- Brings a vacuum pump's exhaust up from the housing into the silencer above, and keeps condensed water from running back.
- Heights are from the top of the housing's exhaust boss:
  - socket in the boss: 16 mm bore, 13 mm deep, with a 1.5 mm lead-in at its mouth; a 12 mm gas bore goes on below;
  - silencer: a stainless shell 1.5 mm thick with its underside at 21 mm, to be joined gas-tight;
  - a tube inside the silencer crosses overhead at 38.4 mm.
- The silencer is lifted off for service, so the joint at the boss must plug and unplug.
- Water may stand 10 mm deep on the silencer's floor.
- 500 L/min of warm, damp air; back pressure in the exhaust stays below 0.3 bar.
- One per pump, 300 a year.

It must stay in the silencer and pull out of the boss, so this is a turned stainless tube that is welded into the shell and plugs into the boss on an O-ring.

The plug end is 15.94 mm across and goes 11 mm deep, 2 mm short of the socket's floor, so the silencer never stands on it. A groove 13 mm in diameter leaves 1.5 mm for the 2 mm ring, a squeeze of 25%. The end is tapered to find the socket.

The whole piece is 44 mm long. Its upper end stands 10.5 mm over the silencer's floor, just above the deepest water. The tube overhead is still 5.4 mm away, and the ring-shaped opening of π × 10 × 5.4 = 170 mm² passes more than the bore does.

That bore is 10 mm, which keeps 1.5 mm of wall under the groove. At 500 L/min the gas runs at 106 m/s, about 7 kPa of the 30 kPa allowed.

The part in build123d (millimetres):

```python
"""Silencer spigot. Plugs into the exhaust boss, and stands in the silencer above the condensate.

z = 0 is the tip of the plug end, 11 mm below the top of the boss."""

from build123d import *

RING_DEPTH = 1.5
RING_ROOM = 5.2
AXIS_Z = 152
EXHAUST_Z = 50
SPIGOT_D = 16
SPIGOT_L = 11
LEAD_IN = 0.5
SPIGOT_BORE = 10
SPIGOT_GROOVE_AT = 3
STANDPIPE_Z = 235


def outline(plane, *points):
    """A polygon; a third number rounds that corner."""
    with BuildSketch(plane) as sketch:
        Polygon(*[p[:2] for p in points], align=None)
        for u, v, r in (p for p in points if len(p) > 2):
            fillet(sketch.vertices().sort_by_distance((u, v, 0))[0], r)
    return sketch.sketch


def turned(*points, mode=Mode.ADD):
    """Revolves a profile of radius and height about z."""
    revolve(outline(Plane.XZ, *points), Axis.Z, mode=mode)


def plug_end(socket_d, play):
    """The profile of a nose that plugs into a socket on an O-ring, from z = 0 up: lead-in and groove."""
    r, root, low = (socket_d - play) / 2, socket_d / 2 - RING_DEPTH, SPIGOT_GROOVE_AT
    return (r - LEAD_IN, 0), (r, 1), (r, low), (root, low), (root, low + RING_ROOM / 2), (r, low + RING_ROOM / 2)


inner, nose, high = SPIGOT_BORE / 2, plug_end(SPIGOT_D, 0.06), STANDPIPE_Z - AXIS_Z - EXHAUST_Z + SPIGOT_L
with BuildPart() as spigot:
    turned((inner, 0), *nose, (nose[-1][0], high), (inner, high))

result = spigot.part
```
